Melt water from a refrigerated chamber drips into this open vessel, and a hot gas pipe lying in it dries the water away. About 0.9 L arrives on a damp day. It should hold 1.5 L, in case the drying falls behind. Production is 2,000 cabinets a year.

Take the vessel's centre and the face it stands on as datums. Four upright tabs, 30 mm wide and 24 mm high, keep it in place, with inner faces at x = ±130 and y = ±100. The 16 mm drain pipe ends 54 mm up, above the point (40, 50). The 8 mm hot pipe runs in a loop from x = -95 to 90 and y = -70 to 65, with its centre 9 mm up; it may reach 80 °C. The cooling unit's edge is at x = 150. The vessel is lifted in from above, before the pipe.

Polypropylene bears the warm water and doesn't rust. At this volume I vacuum form the tray, as its tool is far cheaper than an injection mould.

Just under its rim the tray measures 260 x 200 mm outside, the full distance between the tabs, and it is 40 mm deep. That holds about 1.9 L to the brim and puts the rim 12 mm below the drain pipe, so the pipe's end never stands in water.

The sides lean in by 5 mm over the depth, about 7 degrees. The forming tool needs that draft, and it also gives the tray 2 mm of play at the tops of the tabs, so it drops in easily. Corners of 25 mm and a 10 mm radius round the floor keep the sheet from thinning too much.

With a 2 mm wall the floor lies 3 mm below the hot pipe, so they don't touch. A flat rim, 8 mm wide, stiffens the edge and gives fingers a hold.

The model, in CadQuery:

```python
"""Water tray. z = 0 is the underside of its rim; the face it stands on is at z = -40."""

import cadquery as cq

TRAY_SIZE = (260, 200)
TRAY_H = 40
TRAY_T = 2
TRAY_RIM = 8
TRAY_DRAFT = 5


def dish(size, corner, deep, taper, heel, lip, rim, shell):
    """A tapered bowl under a plate whose underside is z = shell: shell = 0 gives the tray's outside, its thickness the inside."""
    sections = []
    for z in (shell, shell - deep):
        inset = shell + (shell - z) * taper / deep
        section = (
            cq.Sketch()
            .rect(size[0] - 2 * inset, size[1] - 2 * inset)
            .vertices()
            .fillet(corner - inset)
            .reset()
        )
        sections.append(section.moved(cq.Location(cq.Vector(0, 0, z))))
    bowl = (
        cq.Workplane("XY")
        .placeSketch(*sections)
        .loft(ruled=True)
        .faces("<Z")
        .edges()
        .fillet(heel - shell)
    )
    plate = cq.Workplane("XY", origin=(0, 0, shell)).box(
        size[0] + 2 * rim, size[1] + 2 * rim, 10, centered=(True, True, False)
    )
    x, y = (size[0] + rim) / 2, (size[1] + rim) / 2
    mouth = cq.selectors.BoxSelector((-x, -y, shell - 0.1), (x, y, shell + 0.1))
    return bowl.union(plate).edges(mouth).fillet(lip + shell)


def tray_form(shell, rim=TRAY_RIM):
    return dish(TRAY_SIZE, 25, TRAY_H, TRAY_DRAFT, 10, 3, rim, shell)


tray = tray_form(0).cut(tray_form(TRAY_T))

result = tray
```
